The insulating middle body of a 400 V, 7 A contactor holds ten terminals in five columns at 8.7 mm pitch and keeps the arcs of four columns apart. Measured from the panel (Z) and the product's centre, it meets the 45 x 62.5 mm base at Z 47.5 (Z 44.4 beyond |Y| 27.6), whose side walls (inner faces X ±21.3) have windows at |Y| 20 to 23.9, Z 41.3 to 44.6, and a cover at Z 70.5, whose ten tabs, 3 mm wide at |Y| 28.4 to 29.2, snap under the bays' floors; yokes press forward on it at Z 37.8 with 30 N, a contact carrier slides 3.5 mm along Z with a 1.2 mm web at Y 0, a 6 x 4 mm tip at X -4.35 and, on either side of that X, a fin that reaches |Y| 4.7, and an interlock arm 3.5 mm thick enters from the right at Y 0. Each 1.5 mm terminal strap, 4.5 mm wide at Z 52 with 7.1 mm ears at |Y| 17.2 to 18.9, Z 57.4, brings 1.2 N m and 50 N of wire pull; 500,000 are needed yearly.

Arcs and live metal call for a flame-retardant plastic, and the screw torque for a stiff one: glass-filled PA6. At this volume a mould with four slides pays, and it forms bays, clasps and side slot in one shot.

Each arc chamber is 7.8 mm wide, which leaves a 0.9 mm barrier at the open rear that thickens forward with the draft. The posts that carry the left clasps narrow the leftmost chamber to 6.7 mm beside its contacts. The barrier between the middle poles has an opening 4.9 mm high, through which the carrier's tip goes in; the carrier's fins cover it. The straps press into slits 4.4 mm wide and their ears into grooves 7.0 mm wide, 0.1 mm of grip each. The carrier's tip runs in a sleeve of 6.4 x 4.4 mm, close enough to shut the chambers toward the operator.

Ribs reach back to Z 37.8 and stop the yokes. Four clasps, 1 mm thick, lie along the seam and catch the base's windows. Each barb springs in 0.5 mm. The slot in front of each arm has 1.4 mm corners, because the root carries the yokes' push. The interlock slot is 3.7 mm high.

The part in FreeCAD (millimetres):

```python
"""Contact housing."""

import FreeCAD as App
import Part
from FreeCAD import Vector
from math import radians, tan

WIDTH = 45
DEPTH = 75
BODY_HEIGHT = 62.5
SIDE = WIDTH / 2
BODY_TOP = BODY_HEIGHT / 2
PITCH = 8.7
COLUMNS = [k * PITCH for k in range(-2, 3)]
COIL_X = COLUMNS[4]
DRIVE_X = -PITCH / 2  # magnet and carrier act on the middle of the four poles
WALL, CORNER_R, DRAFT, PLAY = 1.2, 0.4, 0.6, 0.1
INSIDE, SLOPE = SIDE - WALL, tan(radians(DRAFT))
ROOM_Y = 24
SEAM_Z, SEAM_END_Z, SEAM_STEP_Y = 47.5, 44.4, (25.8, 27.6)
LATCH_Y, LATCH_Z = (20, 23.9), (41.3, 44.6)
RIB_T = 1.4
STRAP_T = 1.5
STRAP_W = 4.5
STRAP_Z = 52
JAW_Z = 57.4
GRIP = 0.1
EAR_W, EAR_Y = 7.1, (17.2, 18.9)  # the ears lie in grooves of the bay, and take the screwdriver's push
STRAP_FACE, JAW_FACE = STRAP_Z + STRAP_T, JAW_Z + STRAP_T
TIP_D = 3
TIP_H = 0.8
FRONT_Z = 70.5
ROOF_Z = FRONT_Z - WALL
BAY_W, BAY_Z = 7.9, 49
CHAMBER_W, CHAMBER_Y, BAY_Y, BAY_R, ROOF_Y, GUIDE_W, SLEEVE_Z = 7.8, 11.4, 13.2, 1, 18.4, 2.1, 67
SIDE_SLOT_W, SIDE_SLOT_Z, SIDE_NOTCH_W, SIDE_NOTCH_Z = 3.7, 52.1, 6, (69.1, 72.7)
CLASP_ROOT_Y = (5, 15)
CLASP_Z = 38.2
CLASP_T = 1
CLASP_R = 1.4
BARB = 0.5
CLASP_X = (INSIDE - PLAY - CLASP_T, INSIDE - PLAY)
TAB_SLOT_W, TAB_SLOT_Y = 3.4, 27.6
COIL_HOLE_AT, COIL_HOLE_D = (18.1, -7.4), 2.6
FINGER_END_Y = 28.3
TAB_T = 0.9
YOKE_FRONT = 37.8
ARMATURE_W = 30
ARMATURE_L = 32
BUTTON_SIZE = (6, 4)
WEB_T = 1.2
FORWARD, BACK, UP, DOWN = (0, 0, 1), (0, 0, -1), (0, 1, 0), (0, -1, 0)


def span(size, middle=0):
    return middle - size / 2, middle + size / 2


def prism(points, way):
    """Extrudes a polygon."""
    return Part.Face(Part.makePolygon(points + points[:1])).extrude(way)


def box(x, y, z, way=None, radius=0):
    """The solid between three pairs of sizes; with a way, it narrows by the draft in that direction, and may have round corners."""
    (x0, x1), (y0, y1), (z0, z1) = sorted(x), sorted(y), sorted(z)
    if not way:
        return Part.makeBox(x1 - x0, y1 - y0, z1 - z0, Vector(x0, y0, z0))
    # A wedge narrows along y, so one that narrows along z is made lying down
    lying = way in (FORWARD, BACK)
    if lying:
        y0, y1, z0, z1 = z0, z1, -y1, -y0
    inset = (y1 - y0) * SLOPE
    a, b = (0, inset) if way in (FORWARD, UP) else (inset, 0)
    solid = Part.makeWedge(x0 + a, y0, z0 + a, z0 + b, x0 + b,
                           x1 - a, y1, z1 - a, z1 - b, x1 - b)
    if radius:
        middle = (y0 + y1) / 2
        solid = solid.makeFillet(radius, [e for e in solid.Edges if abs(e.CenterOfMass.y - middle) < 1e-4])
    return solid.rotated(Vector(0, 0, 0), Vector(1, 0, 0), 90) if lying else solid


housing = prism([Vector(-SIDE, y, z) for y, z in [
    (0, SEAM_Z), (SEAM_STEP_Y[0] + PLAY, SEAM_Z), (SEAM_STEP_Y[1] + PLAY, SEAM_END_Z + 2 * PLAY),
    (BODY_TOP, SEAM_END_Z + 2 * PLAY), (BODY_TOP, FRONT_Z), (0, FRONT_Z)]], Vector(2 * SIDE, 0, 0))
housing = housing.cut(box(span(2 * INSIDE), (0, BODY_TOP - WALL), (SEAM_END_Z, SEAM_Z), FORWARD))

# Each column has an arc chamber and a bay; the strap is pressed through the wall between them, and its ears into two grooved ribs
for x in COLUMNS:
    housing = housing.cut(box(span(CHAMBER_W, x), span(2 * CHAMBER_Y), (SEAM_Z, ROOF_Z), FORWARD, CORNER_R))
    housing = housing.cut(box(span(BAY_W, x), (BAY_Y, BODY_TOP), (BAY_Z, ROOF_Z), DOWN, BAY_R))
    housing = housing.cut(box(span(BAY_W, x), (ROOF_Y, BODY_TOP), (JAW_Z, DEPTH), DOWN))
    for s in (1, -1):
        rib = box((x + s * (STRAP_W / 2 + PLAY), x + s * BAY_W / 2), (BAY_Y, EAR_Y[1] - PLAY), (JAW_Z - RIB_T, JAW_FACE + WALL), UP)
        housing = housing.fuse(rib).removeSplitter()
    housing = housing.cut(box(span(EAR_W - GRIP, x), EAR_Y, span(STRAP_T - GRIP, JAW_Z + STRAP_T / 2)))
    housing = housing.cut(box(span(STRAP_W - GRIP, x), (0, BAY_Y), (STRAP_Z, STRAP_FACE)))
    # This passage lets the strap's contact tip in, and the arc's gas out: the strap's riser cools it and turns it into the pocket under the roof
    housing = housing.cut(box(span(TIP_D + 2 * PLAY, x), (0, BAY_Y), (STRAP_FACE, STRAP_FACE + TIP_H + 2 * PLAY)))
    housing = housing.cut(box(span(TAB_SLOT_W, x), (TAB_SLOT_Y, FINGER_END_Y + TAB_T + PLAY), (SEAM_Z, STRAP_Z)))
housing = housing.cut(box((COLUMNS[0], COIL_X), span(GUIDE_W), (SEAM_Z, SLEEVE_Z), FORWARD))

# The yoke bears on this rib, which sets the contact gap
yoke_rib = box(span(ARMATURE_W - 2 * WALL, DRIVE_X), span(WALL, ARMATURE_L / 2 + WALL), (YOKE_FRONT, SEAM_Z), BACK)
housing = housing.fuse(yoke_rib).removeSplitter()

# Clasps: arms that run along the seam, with a notch over each barb to prise it open
low, (inner, outer) = LATCH_Z[0] + 2 * PLAY, CLASP_X
barb_y, lean = (LATCH_Y[0] + 2 * PLAY, LATCH_Y[1] - 3 * PLAY), (ROOF_Z - SEAM_Z) * SLOPE
root = CLASP_ROOT_Y[1] + PLAY
for s in (1, -1):
    arm = box((s * inner, s * outer), (CLASP_ROOT_Y[0], ROOM_Y - 2 * PLAY), (CLASP_Z, SEAM_Z), BACK)
    housing = housing.fuse(arm).removeSplitter()
    post = box((s * (inner - lean), s * (INSIDE + 2 * lean)), (CLASP_ROOT_Y[0] - lean, CHAMBER_Y + WALL), (SEAM_Z, ROOF_Z), BACK)
    housing = housing.fuse(post).removeSplitter()
    notch = box((s * inner, s * outer), (root, ROOM_Y), (LATCH_Z[1], SEAM_Z))
    notch = notch.makeFillet(CLASP_R, [e for e in notch.Edges
                                       if abs(e.CenterOfMass.y - root) < 1e-4 and e.BoundBox.XLength > CLASP_T / 2])
    housing = housing.cut(notch)
    barb = prism([Vector(s * x, barb_y[0], z) for x, z in [
        (outer - PLAY, low), (INSIDE + BARB, LATCH_Z[1] - WALL), (INSIDE + BARB, LATCH_Z[1]), (outer - PLAY, LATCH_Z[1])]],
        Vector(0, barb_y[1] - barb_y[0], 0))
    housing = housing.fuse(barb).removeSplitter()
    housing = housing.cut(box((s * INSIDE, s * SIDE), LATCH_Y, (SEAM_Z, BAY_Z)))
housing = housing.fuse(housing.mirror(Vector(0, 0, 0), Vector(0, 1, 0))).removeSplitter()

# Slot for a reversing interlock
housing = housing.cut(box((COIL_X, SIDE), span(SIDE_SLOT_W), (SIDE_SLOT_Z, ROOF_Z)))
housing = housing.cut(box((INSIDE - WALL, SIDE), span(SIDE_NOTCH_W), (SIDE_NOTCH_Z[0], FRONT_Z)))

# The pins of a coil accessory reach the tongues of A1 and A2
for s in (1, -1):
    housing = housing.cut(Part.makeCylinder(COIL_HOLE_D / 2, WALL, Vector(COIL_HOLE_AT[0], s * COIL_HOLE_AT[1], ROOF_Z)))

# The carrier's tip runs in a close sleeve, which shuts the arc chambers toward the front
wide, high = (size + 4 * PLAY for size in BUTTON_SIZE)
sleeve = box(span(wide + 2 * WALL, DRIVE_X), span(high + 2 * WALL), (SLEEVE_Z, ROOF_Z), BACK)
housing = housing.fuse(sleeve).removeSplitter()
housing = housing.cut(box(span(PITCH, DRIVE_X), span(BUTTON_SIZE[1] + GUIDE_W - WEB_T), (SEAM_Z, SLEEVE_Z), FORWARD))
housing = housing.cut(box(span(wide, DRIVE_X), span(high), (SLEEVE_Z, FRONT_Z), FORWARD))

result = housing.removeSplitter()
Part.show(result)
```
